- Stacked to 24.5 mm, these sheets are the rotor core of a servo motor and carry its ten magnets.
- 3.5 million sheets are needed a year.
- Datum: the shaft axis, with 0° through the middle of one magnet.
- Shaft: 9.0 mm seat with a groove 2 mm wide at 0°, its floor 3.75 mm from the axis. The stack slides on from the end and is bonded.
- Magnets: flat undersides 7.6 mm from the axis, at 36° steps, bedded in 0.1 mm of epoxy.
- Torque up to 0.95 N m in both directions, at up to 5,000 rpm.
- The drive must not depend on adhesive alone.

The core carries the magnets' flux and little else, so 0.35 mm M270-35A strip with bonding varnish serves. A progressive die pierces the keyed bore and blanks the outline.

Ten flats, 15 mm across, give each magnet a flat seat with the 0.1 mm bond line under it. The corners between them are rounded to 0.5 mm.

The bore is 9.05 mm, a sliding fit with room for adhesive. A tab 1.95 mm wide reaches in to 3.85 mm from the axis, 0.1 mm short of the groove's floor. If the bond let go, the tabs would carry 0.95 N m / 4.2 mm = 226 N over 24.5 × 0.34 mm of flat contact, or 27 MPa, which the steel bears easily. The tab also lines up all sheets, so the flats run straight along the stack.

The model, in build123d:

```python
"""Rotor lamination."""

from build123d import *

SHEET_T = 0.35
POLES = 10
CORE_AF = 15
CORE_SEAT_D = 9
BOND_GAP = 0.05
TAB_W, TAB_R = 2, 3.75  # groove that drives the rotor sheets


def core_outline():
    with BuildSketch() as outline:
        RegularPolygon(CORE_AF / 2, POLES, major_radius=False, rotation=180 / POLES)
        fillet(outline.vertices(), 0.5)
    return outline.sketch


outline = core_outline()
with BuildPart() as sheet:
    with BuildSketch():
        add(outline)
        Circle((CORE_SEAT_D + BOND_GAP) / 2, mode=Mode.SUBTRACT)
        with Locations((TAB_R + 1.1, 0)):
            RectangleRounded(2, TAB_W - BOND_GAP, 0.2)
    extrude(amount=SHEET_T)

result = sheet.part
```
